This part is the forearm of a hand-held robotic hand. It carries the hand and its motor, and 30 are needed a year.

Take the middle of the hand's heel as datum, x to the right and y up. The heel is flat polypropylene, lies on the front and covers x -30 to 30 from y 8 to 17.

A micro servo comes in from behind, its case centred at (-66.5, -25.5). The case is 22.8 mm tall and 12.2 mm wide. Its ears rest on the back, with 2 mm holes 27.8 mm apart, one above and one below the case. Its 40 mm arm turns in front. Leave places for two more such servos to the right, with arms that cannot touch.

A stalled motor pulls the hand toward itself with 38 N, on a line 34 mm to the side of (0, 10). Room: 250 mm wide, from y -100 to 20. The learner holds it up, so keep it light, and must be able to change the motor.

A flat, light carrier in small numbers suits routed 3 mm twin-wall polypropylene, which also welds to the heel. I make it 216 x 85 mm with upright flutes.

Three windows, 18 x 23 mm, stand 66.5 mm apart, so 40 mm arms keep 26.5 mm between them. The window's ends leave the servo case 0.1 mm each and take the upward part of the string's pull; the ear screws must hold the sideways part. Each window is centred on a flute. The two 1.8 mm ear holes at the first window therefore open into that flute, where a small steel nut can be slid in from the window and held by the ribs.

Five 3 mm holes in the back skin, 14 mm apart at y 10, let a welding tip reach the front skin. The outer spot sees 38 x 34 x 28 / 1,960 = 18 N from the turning and 8 N directly, so 26 N. The welds remain to be tested.

Shallow scores, 0.15 mm deep, mark fold lines and one edge of each window.

CAD program (build123d, mm):

```python
"""Forearm panel. The origin is the middle of its lower edge, 68 mm below the datum at the hand's heel; the front is on z = 0."""

import math
from build123d import *

SHEET = 3
WALL = 0.32
PITCH = 3.5  # from rib to rib
FLUTE_W = PITCH - WALL
PANEL_W = 216
PANEL_H = 85
PANEL_R = 1.5  # corners of panel and windows
SERVO_L = 22.8
WINDOW_W, WINDOW_H = 18, SERVO_L + 0.2  # the window's ends locate the servo
WINDOW_PITCH, PANEL_RIB = 19 * PITCH, PITCH / 2  # each window is centred on a flute
WINDOW_UP = PANEL_H / 2
WINDOWS = [(k * WINDOW_PITCH, WINDOW_UP) for k in (-1, 0, 1)]
SCORE_W, SCORE_DEPTH = 1, 0.15
FAR_FOLD = (35, 39)  # the wings lie flat: their folds are only scored, and are no joints
NEAR_FOLD = -54  # scored from the back
MARKS = [x + side * (WINDOW_W - SCORE_W) / 2 for (x, _), side in zip(WINDOWS, (-1, -1, 1))]  # setting-out lines above the windows
HAND_RIB = 0
WELD_HOLE_D = 3
HEEL_WELDS = [(k * 4 * PITCH, 78) for k in range(-2, 3)]  # they take the strings' pull when the servo stalls
SERVO_AXIS = 6.1  # from the short end
SERVO_MID = SERVO_AXIS - SERVO_L / 2
EAR_PITCH = 27.8
SHAFT = (WINDOWS[0][0], WINDOW_UP + SERVO_MID)
EAR_SCREWS = [(SHAFT[0], WINDOW_UP + side * EAR_PITCH / 2) for side in (-1, 1)]
EAR_SCREW_CLEAR = 1.8


def about(corners, origin):
    return [(x - origin[0], y - origin[1], *radius) for x, y, *radius in corners]


def rectangle(w, h, r=0):
    return [(-w / 2, -h / 2, r), (w / 2, -h / 2, r), (w / 2, h / 2, r), (-w / 2, h / 2, r)]


def on_flute(place, rib=HAND_RIB):
    """The nearest place on the middle of a flute."""
    return rib + (math.floor((place[0] - rib) / PITCH) + 0.5) * PITCH, place[1]


PANEL_WELD_HOLES = [on_flute(spot, PANEL_RIB) for spot in HEEL_WELDS]
BACK_SKIN = Plane.XY.offset(-SHEET)


def twin_wall(corners, rib):
    """A blank of the sheet, its flutes along y, with a rib at x = rib."""
    with BuildPart() as blank:
        with BuildSketch() as outline:
            Polygon(*[c[:2] for c in corners], align=None)
            for x, y, radius in (c for c in corners if len(c) > 2 and c[2]):
                fillet(outline.vertices().sort_by_distance((x, y, 0))[0], radius)
        extrude(amount=-SHEET)
        box = blank.part.bounding_box()
        flutes = range(math.floor((box.min.X - rib) / PITCH), math.ceil((box.max.X - rib) / PITCH))
        with Locations(*[(rib + (k + 0.5) * PITCH, box.center().Y, -SHEET / 2) for k in flutes]):
            Box(FLUTE_W, box.size.Y + 2, SHEET - 2 * WALL, mode=Mode.SUBTRACT)
    return blank.part


with BuildPart() as panel:
    add(twin_wall(about(rectangle(PANEL_W, PANEL_H, PANEL_R), (0, -PANEL_H / 2)), PANEL_RIB))
    with BuildSketch():
        with Locations(*WINDOWS):
            RectangleRounded(WINDOW_W, WINDOW_H, PANEL_R)
    extrude(amount=-SHEET, mode=Mode.SUBTRACT)
    with BuildSketch():
        with Locations(*[(x, 0) for x in FAR_FOLD], *[(x, WINDOW_UP) for x in MARKS]):
            Rectangle(SCORE_W, PANEL_H, align=(Align.CENTER, Align.MIN))
    extrude(amount=-SCORE_DEPTH, mode=Mode.SUBTRACT)
    with BuildSketch(BACK_SKIN):
        with Locations((NEAR_FOLD, PANEL_H / 2)):
            Rectangle(SCORE_W, PANEL_H)
    extrude(amount=SCORE_DEPTH, mode=Mode.SUBTRACT)
    for places, diameter, depth in ((PANEL_WELD_HOLES, WELD_HOLE_D, SHEET / 2), (EAR_SCREWS, EAR_SCREW_CLEAR, SHEET)):
        with BuildSketch(BACK_SKIN):
            with Locations(*places):
                Circle(diameter / 2)
        extrude(amount=depth, mode=Mode.SUBTRACT)

result = panel.part
```
